A small belt-drive motor is screwed to a printed plastic pad 3 mm thick. The pad has slots, so that the motor can slide 1 mm each way to tension the belt. The screw heads would sink into the plastic beside those slots. Design what goes under them.

The datum is the motor's axis. Four M3 × 8 button-head screws sit 8 mm to each side, and 9.5 mm above and below. Their threads in the motor are 4.5 mm deep. The 3 mm motor shaft passes through the middle. The pad is flat to 15 mm from the axis. A spinning collar of 12 mm diameter starts 4 mm from the pad's face, and the heads are 1.65 mm high.

The belt pulls with up to 12 N, and the motor runs warm. Twenty a year.

One disc under all four heads bridges the slots and spreads the clamp load over the pad. It moves with the motor, so it needs plain round holes and no slots of its own.

I laser-cut it from 1.5 mm 6061-T6, which doesn't creep when the motor is warm. Thickness is limited by the spinning collar: 4 − 1.5 − 1.65 leaves 0.85 mm above the heads. With this plate and the 3 mm pad, an M3 × 8 screw still has 3.5 mm of thread in the motor and doesn't reach the bottom of its 4.5 mm hole.

The disc is 27 mm across. The outermost heads end 12.35 mm from the axis, so they bear fully, and the disc stays on the flat of the pad when the motor slides 1 mm. A 7 mm hole clears the shaft. The screw holes are 3.4 mm.

CAD program (build123d, mm):

```python
"""Motor plate."""

from build123d import *

MOTOR_PLATE_D, MOTOR_PLATE_T, MOTOR_PASS_D = 27, 1.5, 7  # spreads the motor screws' load over the slotted pad
MOTOR_HOLES = [(8, 0), (-8, 0), (0, 9.5), (0, -9.5)]  # 16 x 19 mm cross, M3
SCREW_CLEAR = 3.4


def across(x):
    """The plane across X at x; its own x and y are Y and Z."""
    return Plane.YZ.offset(x)


with BuildPart() as plate:
    with BuildSketch(across(0)):
        Circle(MOTOR_PLATE_D / 2)
        Circle(MOTOR_PASS_D / 2, mode=Mode.SUBTRACT)
        with Locations(MOTOR_HOLES):
            Circle(SCREW_CLEAR / 2, mode=Mode.SUBTRACT)
    extrude(amount=MOTOR_PLATE_T)

result = plate.part
```
